Two caliper legs have no hinge pin. A spring squeezes their heads together, and this part sits between them as the pivot.

Requirements:
- Each leg is steel, 2.8 ± 0.01 mm thick, with an arc of 3 mm radius in its inner edge. The two arcs share the pivot axis, and the inner edges are 2.5 mm apart.
- Each leg rocks through 18° under up to 99 N, with only an occasional drop of oil. When the caliper is forced shut, the legs press with about 370 N.
- The legs must stay in one plane: a foot 248 mm from the pivot may wander at most 2 mm to either side.
- The spring's ends pass close by, so keep within 13 mm across.
- 20,000 a year.

A grooved spool does both jobs: its waist is the pivot and its flanges keep the legs in plane. It is turned, grooved and parted from C360 brass bar, which cuts freely and runs well on oiled steel.

The waist is 5.9 mm, 0.1 mm under the seats, so they never pinch it; the spring takes up the play. Pressure is low: 99 / (5.9 × 2.8) = 6.0 MPa in use, and about 22 MPa at 370 N.

The groove is the size that matters. At 2.83 ± 0.015 mm it leaves 0.005 to 0.055 mm beside a leg, so it never jams. The 12 mm flanges guide about 9 mm of each leg, and the worst play lets a foot wander 0.055 / 9 × 248 = 1.5 mm. The flanges are 1.5 mm thick with chamfered rims.

The model, in OpenSCAD:

```openscad
// Fulcrum spool.

$fn = 96;

LEG_T = 2.8;
SEAT_D = 6;
PLAY = 0.03;  // of a leg between the spool's flanges
FLANGE_D = 12;
FLANGE_T = 1.5;
FLANGE_CHAMFER = 0.2;
WAIST_D = SEAT_D - 0.1;  // the spring takes up the waist's play
GROOVE_W = LEG_T + PLAY;

eps = 0.01;

module spool() {
    height = GROOVE_W + 2 * FLANGE_T;
    hull() {
        cylinder(d = FLANGE_D, h = height - 2 * FLANGE_CHAMFER, center = true);
        cylinder(d = FLANGE_D - 2 * FLANGE_CHAMFER, h = height, center = true);
    }
}

module groove() {
    difference() {
        cylinder(d = FLANGE_D + 2 * eps, h = GROOVE_W, center = true);
        cylinder(d = WAIST_D, h = GROOVE_W + 2 * eps, center = true);
    }
}

difference() {
    spool();
    groove();
}
```
